Please design the foot of a tabletop toy excavator arm. Take the point midway between its two mast plates as zero, x forward. The plates are 2.5 mm plywood, with middle planes at y = ±9.75. Each has two tabs pointing down at x = ±5.5, 8 mm wide and 2.2 mm long, with a 1.8 mm slit up the middle. The kit's screw is 2.3 x 6 mm, with a 5 mm collar and a head 1.6 mm high.

Stretched out, stick and loaded bucket weigh 26 g, centred at x = 177. Mast, boom and cylinders weigh 35 g, centred at x = 42. It mustn't tip. The bucket digs the desk at x = 161 and needs 60 mm of free desk in front of the foot. Four foam pads, 12 mm square and 2 mm thick, go underneath. The foot may cover 140 x 110 mm. We need 20,000 a year and have no money for tooling.

Tipping and digging pull the front edge opposite ways. Free desk of 60 mm puts it at x = 101 at most; I set it at 91. With the pads near the ends, the tipping line is at 90.5. The arm then pulls with 26 x 86.5 = 2,250 g mm. Against it stand 35 x 48.5 = 1,700 from the mast and cylinders, and 15 g x 62 = 930 from the base itself, about 2,630 in all.

That mass comes from 125 x 97 mm of 2.5 mm plywood, the mast's own sheet, laser cut without tooling. The corners are rounded to 5 mm for children's hands.

Four slots of 8.25 x 2.6 mm take the tabs with a little play. Screws go up into the slits from below. Each collar laps the slot by 1.2 mm a side, and because the tab ends 0.3 mm short of the underside, the screw draws the mast down tight. The pads keep the heads 0.4 mm off the desk.

CAD program (CadQuery, mm):

```python
"""Base."""

import cadquery as cq

PLY = 2.5  # basswood model plywood; set to each batch's measured thickness, and the slots' width and spacing follow
SLOT_W = PLY + 0.1
TAB_PLAY = 0.25
SCREW_TAB = 8
BASE_L, BASE_W, BASE_R, BASE_REAR = 125, 97, 5, 34
MAST_GAP = 17
MAST_TAB_PITCH = 11
MAST_Y = (MAST_GAP + PLY) / 2

base = (
    cq.Workplane("XY")
    .box(BASE_L, BASE_W, PLY)
    .edges("|Z")
    .fillet(BASE_R)
    .translate((BASE_L / 2 - BASE_REAR, 0, 0))
)
slots = (
    cq.Workplane("XY")
    .rarray(MAST_TAB_PITCH, 2 * MAST_Y, 2, 2)
    .rect(SCREW_TAB + TAB_PLAY, SLOT_W)
    .extrude(PLY, both=True)
)

result = base.cut(slots)
```
